Two doors meet at the middle of a cabinet front. Between them stands a post that both seal against and latch behind; it is taken out when a shelf has to pass. Two per cabinet, 400 a year.

Datum: the sealing face, on the post's centreline.

- Opening height 790 mm. At each end sit a 3 mm end plate, joined to the post, and a gasket squeezed to 1.6 mm.
- Foam seals land 10 to 19 mm either side of centre.
- Each door's latch arm, 20 mm wide, slides in behind the post from the side. Its bearing face is 25 mm behind the sealing face and its tip stops 23 mm from centre. It pulls forward with 87 N, 32 mm above mid-height.
- Latch housings begin 50 mm from centre, shelves 37.5 mm behind the sealing face.

The post should bend less than 0.5 mm, or the seals lose squeeze.

Both latches pull at nearly the same height, so I treat the post as a beam with 174 N at mid-span. A lipped channel suits it. The 70 mm web is the sealing face, the legs are 25 mm deep, and 12 mm lips turn inward. The backs of the lips lie exactly where the latch arms bear, and they end 23 mm from centre, level with the arms' tips.

I use 2 mm 304 stainless. With its rounded bends the section has a second moment of about 22,200 mm⁴, so the post bends 174 x 781³ / (48 x 200,000 x 22,200) = 0.39 mm. In 1 mm sheet it would be about 0.67 mm, over the limit.

The length is 790 - 2 x (3 + 1.6) = 780.8 mm. At 35 mm from centre the legs stay 15 mm clear of the latch housings.

Laser cutting and four bends make it. The section is open at the back, and the ends are square for the end plates.

CAD program (FreeCAD, mm):

```python
"""Post, drawn lying along x with its sealing face down at z = 0. The latch arms bear on its lips."""

import FreeCAD as App
import Part
from FreeCAD import Vector

HEIGHT = 1900
BASE = 100
PLINTH = 25
FASCIA = 45
STIFF, PLATE = 2, 3  # gauges, each bent at a radius of one thickness
SILL = 30
CROSS_RAIL = 90
POST_W = 70
POST_D = 25
POST_LIP = 12
PAD_FITTED = 1.6
FLOOR_Z, COVER_Z = BASE + PLINTH, HEIGHT - FASCIA
RAIL_Z = (FLOOR_Z + COVER_Z) / 2
OPENING_H = RAIL_Z - CROSS_RAIL / 2 - FLOOR_Z - SILL

length = OPENING_H - 2 * (PAD_FITTED + PLATE)


def box(width, depth, z):
    return Part.makeBox(length, width, depth, Vector(-length / 2, -width / 2, z))


def round_long_edges(shape, radius):
    edges = [e for e in shape.Edges if e.BoundBox.XLength > length / 2]
    return shape.makeFillet(radius, edges)


bar = round_long_edges(box(POST_W, POST_D, 0), 2 * STIFF)
hollow = round_long_edges(box(POST_W - 2 * STIFF, POST_D - 2 * STIFF, STIFF), STIFF)
# the mouth between the lips
mouth = box(POST_W - 2 * POST_LIP, POST_D, POST_D / 2)

result = bar.cut(hollow).cut(mouth)
Part.show(result)
```
